We need a cover for the switchgear box in a survey boat. Live studs at 25.9 V, good for 64 A, end 5 mm below the box's rim, and the cover must keep hands, tools and drips off them even when someone leans on it with 50 N. A loose stud can run hot, so it mustn't feed a flame.

The box's rim is 152 × 106 mm outside, with 12 mm corner radii and 2.4 mm walls. From its centre, pilot holes for 2.9 mm tapping screws lie at x ±68, y ±45. The hatch's latch sweeps 11 mm above the rim. The cover comes off only for service. 120 a year.

A flat plate is enough, printed in flame-retardant ABS. It follows the rim, 152 × 106 mm with 12 mm corners, and has four 3.4 mm holes over the pilots, so the 2.9 mm screws pass freely and pull it down.

The thickness comes from the 5 mm above the studs. Carried by the walls all round and pressed in the middle with 50 N, a 3 mm plate sinks by about 0.16 × 50 × 106² / (2,000 × 3³) = 1.7 mm, so it stays clear of them. At 2 mm the same sum gives 5.6 mm, but it overstates a plate that sinks by more than its own thickness, since the plate stiffens as it dishes: some 3 to 4 mm is likelier. That would still clear the studs, but by only 1 to 2 mm; the 3 mm plate keeps over 3 mm in hand for a harder push or warm, softer plastic.

There's no lip or rib. The plate prints flat, can't be fitted the wrong way round, and takes only 3 of the 11 mm under the latch.

CAD program (OpenSCAD, mm):

```openscad
// Power lid.

$fn = 96;

CLEAR = 3.4; // M3
BOX_SIZE = [152, 106];
BOX_R = 12;
BOX_LID_T = 3;
BOX_SCREWS = [for (x = [-68, 68], y = [-45, 45]) [x, y]];
eps = 0.01;

// Cuts upright holes from low to high in the piece that is being built.
module bore(points, diameter, low, high) {
    difference() {
        children();
        for (p = points)
            translate([p[0], p[1], low - eps])
                cylinder(d = diameter, h = high - low + 2 * eps);
    }
}

module rectangle_rounded(size, r) {
    offset(r = r)
        square([size[0] - 2 * r, size[1] - 2 * r], center = true);
}

bore(BOX_SCREWS, CLEAR, 0, BOX_LID_T)
    linear_extrude(height = BOX_LID_T)
        rectangle_rounded(BOX_SIZE, BOX_R);
```
